This part is the servo's backbone: it sets every gear centre. Datum: middle of the servo's underside, z up, x toward the lead.

- Shells meet it at z 4.3 (36.74 x 16.24) and z 18.2 (36.5 x 16).
- Motor, 12 dia. x 15: x -6.75, front face z 17, pilot 3.6 dia. x 0.8, locating hole 1.3 dia. in that face at x -10.75. Its 2.9 dia. pinion reaches z 19.3.
- Potentiometer, 9 square: x 9.25, face z 17, bush 3 dia. x 4.5, screw lug x 15.4, z 12.6.
- Output gear, x 9.25, turns on a 4.6 dia. seat ending at z 22.3.
- Steel pins, 1.2 dia., tops at z 30: x 0.35, 14 long, 50 N at stall; x -7.15, 10 long, 16 N.
- First gear: x 0.35, 12.25 dia., underside z 18.05.
- Second gear: x -7.15, hollow to 6.2 dia. below z 21.8.
- Four 1.6 screws pass through on 33 x 12.6.
- Lead outlet, 5.7 x 2.3, at z 4.6, squeezed to 1.9.

Dusty, damp car; 100,000 a year.

Motor, sensor and both pins must keep their centres, so one moulding in 30% glass-filled nylon holds them all. A deck closes the top of a 1.3 mm walled box. It is 1.2 mm thick, and 0.8 mm under the first gear, which lies in a nest.

The pin at x -7.15 stands above the motor pinion. A hood bridges the pinion with 0.25 mm to spare and grips the pin, and it fits inside the second gear's hollow. The nest stays open upward through the hood's side, so the gear drops in and the mould opens without a slide.

The pin sockets have three crush flats, which still grip if the bore comes out large. A collar carries the output gear outside and centres the potentiometer's bush inside. Two curved walls cradle the motor, and ribs stop the potentiometer turning. The screw holes are cored from both ends, and the outlet's notch opens at the lower seam.

The part in build123d (millimetres):

```python
"""Middle case."""

import math
from collections import namedtuple
from functools import cache
from build123d import *

LENGTH, WIDTH, CORNER = 36.5, 16, 1  # at the top seam
DRAFT = 0.5  # of the tall walls
RIB_DRAFT = 1  # of the hood
COVER_SEAM, TOP_SEAM = 4.3, 18.2
SEAM_EDGE = 0.1  # the shells' edges are broken along both seams
TOP_WALL, WALL = 1, 1.3  # top case; middle case and cover
PILOT_FIT, FIT, CLEAR = 0.01, 0.05, 0.1  # a side: at pilots that set the gears' centres; in close laps and pockets; in the others
OUTPUT_FROM_END = 9
DECK_UNDER, NEST_FLOOR = 17, 17.8  # the deck is level with the top seam, and the first wheel lies in a nest in it
HAUNCH, SPIGOT_HIGH, SPIGOT_BREAK = 0.5, 1.6, 3.5
LIP, LIP_HIGH = 0.6, 0.6  # the cover's lap
SCREW_X, SCREW_Y = 33, 12.6
SCREW_PILOT = 1.25
SCREW_HOLE = 1.8
POT_SCREW = 5
POST_R = 1.7  # of the corner posts
PINS_MEET = 12
Stage = namedtuple("Stage", "module pinion wheel centres shift backlash face toward")  # shift is the pinion's; toward is the way from pinion to wheel
STAGE_1 = Stage(0.25, 9, 47, 7.1, 0.4, 0.2, 0.9, 0)  # motor to first gear
STAGE_2 = Stage(0.3, 9, 40, 7.5, 0.4, 0.15, 1.5, 180)  # first to second gear
STAGE_4 = Stage(0.5, 10, 25, 8.9, 0.35, 0.1, 4.5, 0)  # third gear to output
DEDENDUM = 1.25
ROOT_GAP = 0.25
END_PLAY = 0.1
TIP_GAP = 0.2  # round the first wheel
THRUST_D, THRUST_HIGH = 3, 0.15  # the small faces on which the gears bear
PIN_D = 1.2
PIN_PRESS, PIN_CRUSH = 0.01, 0.04  # the pins are this tight in the middle case: all round, and on three flats
CENTRE_PIN, FAR_PIN, PIN_TOP = 14, 10, 30
PIN_BOSS_D = 2.9
LEAD_IN, SOCKET_LEAD = 0.3, 0.2


def pinion_root(stage):
    return stage.module * (stage.pinion / 2 + stage.shift - DEDENDUM)


def wheel_tip(stage):
    return stage.centres - pinion_root(stage) - ROOT_GAP * stage.module


OUTPUT_X = LENGTH / 2 - OUTPUT_FROM_END
CENTRE_X = OUTPUT_X - STAGE_4.centres
FAR_X = CENTRE_X - STAGE_2.centres
MOTOR_X = CENTRE_X - STAGE_1.centres
NEST_R = wheel_tip(STAGE_1) + TIP_GAP
HOOD_R, HOOD_UNDER, HOOD_TOP, FAR_BOSS_TOP = 2.65, 19.55, 20.6, 21.7  # the hood over the motor pinion carries the far pin
COLLAR_D, COLLAR_TOP = 4.6, 22.3
MOTOR_D = 12
MOTOR_BOSS_D = 3.6
MOTOR_HOLE_R, MOTOR_HOLE_D = 4, 1.3  # in its front face
RIB = 0.9
CRADLE_DEEP = 6
CRADLE_WIDE = 9.4
POT_RIB_PITCH, POT_RIB_LONG, POT_RIB_DEEP = 6, 2.6, 3.2
POT_SIDE = 9
POT_THICK = 5.2
POT_BUSH_D = 3
POT_LUG_X = 6.15
POT_LUG_WIDE = 3
POT_LUG_THICK = 0.8
POT_Z = DECK_UNDER
POT_BACK = POT_Z - POT_THICK
OUTLET_Z = 4.6
OUTLET_WIDE = 5.7
OUTLET_HIGH = 2.3
OUTLET_SQUEEZE = 0.4  # the shells pinch the outlet shut on the wires, which relieves the solder joints
OUTLET_X = LENGTH / 2 + 0.15
ON_BASE = Align.CENTER, Align.CENTER, Align.MIN
HANGING = Align.CENTER, Align.CENTER, Align.MAX


def level(z):
    return Plane.XY.offset(z)


def lean(height, angle=DRAFT):
    return height * math.tan(math.radians(angle))


def drafted(sketch, height, angle=DRAFT):
    """A level sketch drawn up by height (down, if negative), its sides leaning in by angle."""
    base = Plane((0, 0, sketch.bounding_box().min.Z), z_dir=(0, 0, math.copysign(1, height)))
    with BuildPart(mode=Mode.PRIVATE) as prism:
        extrude(sketch, abs(height), dir=base.z_dir)
        draft(prism.faces().filter_by(Plane.XY, reverse=True), base, angle)
    return prism.part


def outline(z, inset=0.0, longer=0.0):
    """The case's section at height z. It is widest at the cover seam."""
    grow = lean(TOP_SEAM - COVER_SEAM) - lean(abs(z - COVER_SEAM)) - inset
    with BuildSketch(level(z), mode=Mode.PRIVATE) as section:
        RectangleRounded(LENGTH + 2 * (grow + longer), WIDTH + 2 * grow, max(CORNER + grow, 0.4))
    return section.sketch


def corners(z, reach):
    """The four corners of the case, out to reach from the screws."""
    with BuildSketch(level(z), mode=Mode.PRIVATE) as section:
        with GridLocations(SCREW_X + 6, SCREW_Y + 6, 2, 2):
            RectangleRounded(6 + 2 * reach, 6 + 2 * reach, reach)
    return section.sketch


def room(z, wall, reach=POST_R):
    """The inside of a shell at height z, between its walls and corner posts."""
    inside, posts = outline(z, wall).bounding_box().size, corners(0, reach)
    with BuildSketch(level(z), mode=Mode.PRIVATE) as section:
        Rectangle(inside.X, inside.Y)
        add(posts, mode=Mode.SUBTRACT)
        fillet([v for v in section.vertices() if abs(v.X) > inside.X / 2 - 0.01 or abs(v.Y) > inside.Y / 2 - 0.01], 0.3)
    return section.sketch


def screw_places(z):
    return [(x * SCREW_X / 2, y * SCREW_Y / 2, z) for x in (-1, 1) for y in (-1, 1)]


def turned(points, x=0.0, y=0.0):
    """The (radius, z) points turned about an upright axis."""
    with BuildPart(mode=Mode.PRIVATE) as body:
        with BuildSketch(Plane((x, y, 0), x_dir=(1, 0, 0), z_dir=(0, -1, 0))):
            Polygon(*points, align=None)
        revolve(axis=Axis((x, y, 0), (0, 0, 1)))
    return body.part


def bore(d, mouth, end, x=0.0, y=0.0, lead=LEAD_IN, angle=0.0):
    """An upright hole from its mouth to its end, where it is d across, with a lead-in."""
    wide = d / 2 + lean(abs(end - mouth) - lead, angle)
    return turned([(0, mouth), (wide + 0.6 * lead, mouth), (wide, mouth + math.copysign(lead, end - mouth)), (d / 2, end), (0, end)], x, y)


def deck_socket(x, mouth, length, turn):
    """For a gear pin of that length, which is pressed down to its floor. Its three flats crush, so they still grip where the bore comes out large."""
    r = (PIN_D - PIN_PRESS) / 2
    with BuildPart(mode=Mode.PRIVATE) as socket:
        with BuildSketch(level(mouth)):
            with Locations((x, 0)):
                Circle(r)
                RegularPolygon((PIN_D - PIN_CRUSH) / 2, 3, major_radius=False, rotation=turn, mode=Mode.INTERSECT)
        extrude(amount=PIN_TOP - length - mouth)
        with Locations((x, 0, mouth)):
            Cone(r - SOCKET_LEAD / 2, r + SOCKET_LEAD, 2 * SOCKET_LEAD, align=HANGING)
    return socket.part


def outlet_notch(beyond=1.0):
    """The outlet's way through the end wall, running on beyond it."""
    with BuildPart(mode=Mode.PRIVATE) as notch:
        with BuildSketch(Plane.YZ.offset(OUTLET_X + beyond)):
            with Locations((0, OUTLET_Z)):
                RectangleRounded(OUTLET_WIDE, OUTLET_HIGH - OUTLET_SQUEEZE, 0.3)
        extrude(amount=-WALL - 1 - beyond)
    return notch.part


def nest():
    """The room of the first wheel. It is open all the way up, so that the gear drops in from above and no steel is trapped under the hood."""
    return turned([(0, NEST_FLOOR), (NEST_R, NEST_FLOOR), (NEST_R + lean(FAR_BOSS_TOP - NEST_FLOOR), FAR_BOSS_TOP), (0, FAR_BOSS_TOP)], CENTRE_X)


@cache
def make_middle_case():
    under = DECK_UNDER
    with BuildPart() as bay:  # for motor, potentiometer and wires, with haunches under the deck's edge
        inside = outline(under, WALL - 0.01).bounding_box().size
        with Locations((0, 0, under)):
            Box(inside.X + 0.4, inside.Y + 0.4, under, align=HANGING)
        chamfer(bay.edges().group_by(Axis.Z)[-1], HAUNCH + 0.2)
        add(drafted(room(COVER_SEAM, WALL), TOP_SEAM - COVER_SEAM), mode=Mode.INTERSECT)
        for pad in corners(under, POST_R + HAUNCH).faces():
            add(drafted(pad, -HAUNCH, 30), mode=Mode.SUBTRACT)
    with BuildSketch(level(under)) as cradle:  # two curved walls round the motor
        with Locations((MOTOR_X, 0)):
            Circle(MOTOR_D / 2 + FIT + RIB)
            Circle(MOTOR_D / 2 + FIT, mode=Mode.SUBTRACT)
            Rectangle(2 * MOTOR_D, CRADLE_WIDE, mode=Mode.INTERSECT)
    with BuildSketch(level(under + 0.2)) as ribs:  # keep the potentiometer from turning
        with Locations((OUTPUT_X, 0)):
            with GridLocations(POT_RIB_PITCH, POT_SIDE + 2 * CLEAR + POT_RIB_LONG, 2, 2):
                Rectangle(RIB, POT_RIB_LONG)
    with BuildPart() as spigot:  # the deck's rim takes the top case before the pins do; it is open beside the first two wheels
        inset, rim_top = TOP_WALL + FIT, TOP_SEAM + SPIGOT_HIGH
        add(drafted(room(TOP_SEAM, inset, POST_R + FIT), SPIGOT_HIGH, 5))
        chamfer(spigot.edges().group_by(Axis.Z)[-1], SEAM_EDGE)
        add(drafted(room(rim_top, inset + RIB, POST_R + FIT + RIB), -SPIGOT_HIGH, 3), mode=Mode.SUBTRACT)
        with BuildSketch(level(TOP_SEAM), mode=Mode.PRIVATE) as opening:
            with Locations(((CENTRE_X + FAR_X) / 2, 0)):
                Rectangle(STAGE_2.centres + 2 * SPIGOT_BREAK, WIDTH)
        add(drafted(opening.sketch, SPIGOT_HIGH, -5), mode=Mode.SUBTRACT)
    with BuildPart() as case:
        add(drafted(outline(COVER_SEAM), TOP_SEAM - COVER_SEAM))
        chamfer(case.edges().group_by(Axis.Z)[0] + case.edges().group_by(Axis.Z)[-1], SEAM_EDGE)
        add(spigot.part)
        add(bay.part, mode=Mode.SUBTRACT)
        add(drafted(room(COVER_SEAM, WALL - LIP - CLEAR), LIP_HIGH + 2 * CLEAR), mode=Mode.SUBTRACT)  # for the cover's lip
        add(outlet_notch(), mode=Mode.SUBTRACT)
        for wall in cradle.sketch.faces():
            add(drafted(wall, -CRADLE_DEEP))
        for rib in ribs.sketch.faces():
            add(drafted(rib, -POT_RIB_DEEP))
        lead = [e for e in case.edges() if abs(e.center().Z - under + CRADLE_DEEP) < 0.01 and e.geom_type == GeomType.CIRCLE and e.radius < (MOTOR_D + RIB) / 2]
        lead += [e for e in case.edges() if abs(e.center().Z - under - 0.2 + POT_RIB_DEEP) < 0.01 and abs(e.center().Y) < POT_SIDE / 2 + 0.3]
        chamfer(lead, LEAD_IN)
        with Locations((MOTOR_X - MOTOR_HOLE_R, 0, under)):  # clocks the motor
            Cone(MOTOR_HOLE_D / 2 - 2 * CLEAR, MOTOR_HOLE_D / 2 - CLEAR, 0.7, align=HANGING)
        # hood, nest and far pin
        with Locations((MOTOR_X, 0, TOP_SEAM)):
            Cone(HOOD_R, HOOD_R - lean(HOOD_TOP - TOP_SEAM, RIB_DRAFT), HOOD_TOP - TOP_SEAM, align=ON_BASE)
        with Locations((FAR_X, 0, HOOD_TOP)):
            Cone(PIN_BOSS_D / 2 + 0.05, PIN_BOSS_D / 2, FAR_BOSS_TOP - HOOD_TOP, align=ON_BASE)
        add(nest(), mode=Mode.SUBTRACT)
        add(bore(MOTOR_BOSS_D + 2 * PILOT_FIT, under, HOOD_UNDER, MOTOR_X), mode=Mode.SUBTRACT)
        add(deck_socket(FAR_X, FAR_BOSS_TOP, FAR_PIN, 0), mode=Mode.SUBTRACT)
        # centre pin, with the first gear's thrust face
        with Locations((CENTRE_X + 0.5, 0, under)):
            Cone(PIN_BOSS_D / 2 - 0.05, PIN_BOSS_D / 2, under - PIN_TOP + CENTRE_PIN + RIB, align=HANGING)
        with Locations((CENTRE_X, 0, NEST_FLOOR)):
            Cylinder(THRUST_D / 2, THRUST_HIGH, align=ON_BASE)
        add(deck_socket(CENTRE_X, NEST_FLOOR + THRUST_HIGH, CENTRE_PIN, 180), mode=Mode.SUBTRACT)
        # the collar carries the output gear outside and centres the potentiometer inside
        foot, neck = (COLLAR_D / 2 + lean(COLLAR_TOP + END_PLAY - z) for z in (TOP_SEAM, COLLAR_TOP - LEAD_IN))
        add(turned([(0, TOP_SEAM), (foot, TOP_SEAM), (neck, COLLAR_TOP - LEAD_IN), (COLLAR_D / 2 - 0.2, COLLAR_TOP), (0, COLLAR_TOP)], OUTPUT_X))
        add(bore(POT_BUSH_D + PILOT_FIT, under, COLLAR_TOP, OUTPUT_X, angle=DRAFT), mode=Mode.SUBTRACT)
        # boss for the potentiometer's screw
        seat = POT_BACK + POT_LUG_THICK
        with BuildSketch(level(under + 0.2), mode=Mode.PRIVATE) as boss:
            with Locations((OUTPUT_X + POT_LUG_X + 0.4, 0)):
                RectangleRounded(POT_LUG_WIDE + 0.8, POT_LUG_WIDE, 1.2)
                Rectangle(POT_LUG_WIDE / 2 + 0.4, POT_LUG_WIDE, align=(Align.MIN, Align.CENTER))
        add(drafted(boss.sketch, seat - under - 0.2))
        add(bore(SCREW_PILOT, seat, POT_BACK + POT_SCREW + 0.5, OUTPUT_X + POT_LUG_X, 0, 0.5, DRAFT), mode=Mode.SUBTRACT)
        for x, y, z in screw_places(PINS_MEET):  # cored from both ends
            add(bore(SCREW_HOLE, COVER_SEAM, z, x, y, angle=DRAFT), mode=Mode.SUBTRACT)
            add(turned([(0, z), (SCREW_HOLE / 2, z), (SCREW_HOLE / 2 + lean(TOP_SEAM - z), TOP_SEAM), (0, TOP_SEAM)], x, y), mode=Mode.SUBTRACT)
    return case.part


result = make_middle_case()
```
